This cover keeps splashing water out of a control box on a climbing robot, and comes off for service.

Measured from the box's centre, in mm:

- The box's rim is 134 x 66 with corners of radius 8.
- A foam gasket 4.5 wide and 2 thick lies on the rim, flush with the outside. It has eyes of 6 outer radius round the screws.
- Four 6 mm posts at (±60,±26) stand 1.4 above the rim. The cover must land on them, held by 2.9 mm tapping screws.
- A cable tie passes round box and arm near the middle. Without relying on it, the cover must press the foam evenly over the 120 between screws.
- Plug tops lie 12 below the cover's inner face, and leads bend over them near the middle.
- Up to 10 is free outside. Two covers are needed yearly.

The risk is bowing: with screws only at the corners, the foam pushes the long sides up and water gets in. A plain 3 mm plate would be weak there, so two ribs, 100 long, 10 wide and 8 deep, run along the outside.

They sit at y=±26, in line with the screws and 0.5 mm inside the edge's chamfer. They end 10 mm short of the screws' centres, which leaves room for heads and driver. At 8 mm deep they stay within the 10 free outside, and the leads keep the whole 12 over the plugs. The cable tie crosses both ribs, so its designer is asked for a loop about 16 mm longer, with its head beside the box.

Slimmer ribs on the inside, 2.4 wide and 5 deep, would be too weak. Squeezed by 0.6 mm, a soft sealing foam presses with about 50 kPa, or 0.225 N per mm of side. Half the cover with such a rib has a second moment of 270 mm⁴, and PETG a modulus of about 2000 MPa, so over 120 mm that full load would bow it 1.1 mm. The foam eases as the cover rises, and the middle would settle about 0.45 mm up, with only 0.15 mm of squeeze left. The outer ribs raise the second moment to about 1840 mm⁴, so the full load would bow the cover only about 0.2 mm, and about 0.45 mm of squeeze stays at the middle.

The lid is printed in PETG with its inner face on the bed. That face comes out flat for the foam, and the ribs grow upward without support. The outline repeats the box's, with a 1.5 mm chamfer round the outer edge. Holes of 3.4 mm clear the screws, and the posts set the squeeze beside them at 0.6 mm whatever the technician's grip.

CAD program (FreeCAD, mm):

```python
"""Box lid. Its inner face is z = 0, and its outer face is up, as it is printed."""

import FreeCAD as App
import Part
from FreeCAD import Vector

CLEAR = {2.2: 2.5, 3: 3.4, 4: 4.5, 5: 5.5}  # clearance holes
BOX_SIZE = (134, 66, 28)
BOX_R = 8
LID_T = 3
LID_SCREWS = (60, 26)
LID_RIB = (100, 10, 8)
LID_RIB_Y = 26


def corners(x, y):
    return [(a * x, b * y) for a in (-1, 1) for b in (-1, 1)]


length, width, _ = BOX_SIZE
lid = Part.makeBox(length, width, LID_T, Vector(-length / 2, -width / 2, 0))
upright = [e for e in lid.Edges if abs(e.CenterOfMass.z - LID_T / 2) < 0.01]
lid = lid.makeFillet(BOX_R, upright)
top = [e for e in lid.Edges if e.CenterOfMass.z > LID_T - 0.01]
lid = lid.makeChamfer(1.5, top)

rib_x, rib_y, _ = LID_RIB
ribs = [  # outer ribs stiffen the long sides
    Part.makeBox(*LID_RIB, Vector(-rib_x / 2, s * LID_RIB_Y - rib_y / 2, LID_T))
    for s in (-1, 1)
]
lid = lid.multiFuse(ribs).removeSplitter()

holes = [
    Part.makeCylinder(CLEAR[3] / 2, LID_T + 2, Vector(x, y, -1))
    for x, y in corners(*LID_SCREWS)
]
lid = lid.cut(holes)

result = lid
Part.show(result)
```
